Under the flat skin of a robot's casualty tray, nine of these beams a year run fore and aft between two upright end plates, 610 mm apart inside. The end plates have 5.5 mm holes 16 and 52 mm above the tray's lower edge, and the skin, 2 mm thick, lies 70 mm above that edge, with seven 4.5 mm holes along the beam, 85 mm apart and centred on its length. Half a casualty, 600 N, may rest on the middle of one beam, and since the whole robot is over its weight limit every gram counts.

Mass matters most, so the beam is as deep as the tray allows and mostly air. It is 70 mm high, 610 mm long and 10 mm thick, just enough for threads in its edges. Four windows of 130 × 45 mm leave a bottom chord of 8 mm and a top chord of 17 mm.

The top is the thicker because it takes the skin's seven M4 threads, 13 mm deep. Each end has 30 mm of solid metal for two M5 threads.

With 600 N in the middle each half carries 300 N of shear. The top chord takes about 270 N of it across a window, which bends it to 270 × 65 / 482 = 36 MPa; the beam's own bending adds about 13. The 6061 could stand several times that, and the windows' 12 mm corners keep the peaks low.

Milling from plate makes profile and windows in one clamping. The threads in the ends are made in a jig.

The model, in FreeCAD:

```python
"""Tray rib."""

import FreeCAD as App
import Part
from FreeCAD import Vector


def both(*sizes):
    return [sign * size for size in sizes for sign in (-1, 1)]


TAP_DEPTH = {3: 9, 4: 13, 5: 14, 6: 17, 8: 21, 10: 26}
TRAY_LONG = 630
TRAY_HIGH = 70
TRAY_RAIL = 10
RAIL_SCREWS = (16, 52)
SKIN_SCREWS = range(-570, -59, 85)


def oblong(x0, x1, y0, y1, radius):
    block = Part.makeBox(x1 - x0, y1 - y0, TRAY_RAIL, Vector(x0, y0, 0))
    upright = [e for e in block.Edges if e.BoundBox.ZLength > TRAY_RAIL / 2]
    return block.makeFillet(radius, upright)


def tapped(points, size, way):
    """Blind threads that run from the mouth the given way."""
    return [Part.makeCylinder(size / 2, TAP_DEPTH[size], point, way) for point in points]


def tray_beam():
    """A beam between the end rails: x is up, y along the tray from its middle."""
    half = TRAY_LONG / 2 - TRAY_RAIL
    beam = Part.makeBox(TRAY_HIGH, 2 * half, TRAY_RAIL, Vector(0, -half, 0))
    threads = []
    for sign in (-1, 1):
        mouths = [Vector(x, sign * half, TRAY_RAIL / 2) for x in RAIL_SCREWS]
        threads += tapped(mouths, 5, Vector(0, -sign, 0))
    return beam.cut(threads)


def skin_threads():
    mouths = [Vector(TRAY_HIGH, x + TRAY_LONG / 2, TRAY_RAIL / 2) for x in SKIN_SCREWS]
    return tapped(mouths, 4, Vector(-1, 0, 0))


rib = tray_beam()
rib = rib.cut([oblong(8, 53, y - 65, y + 65, 12) for y in both(70, 210)])
rib = rib.cut(skin_threads())

result = rib
Part.show(result)
```
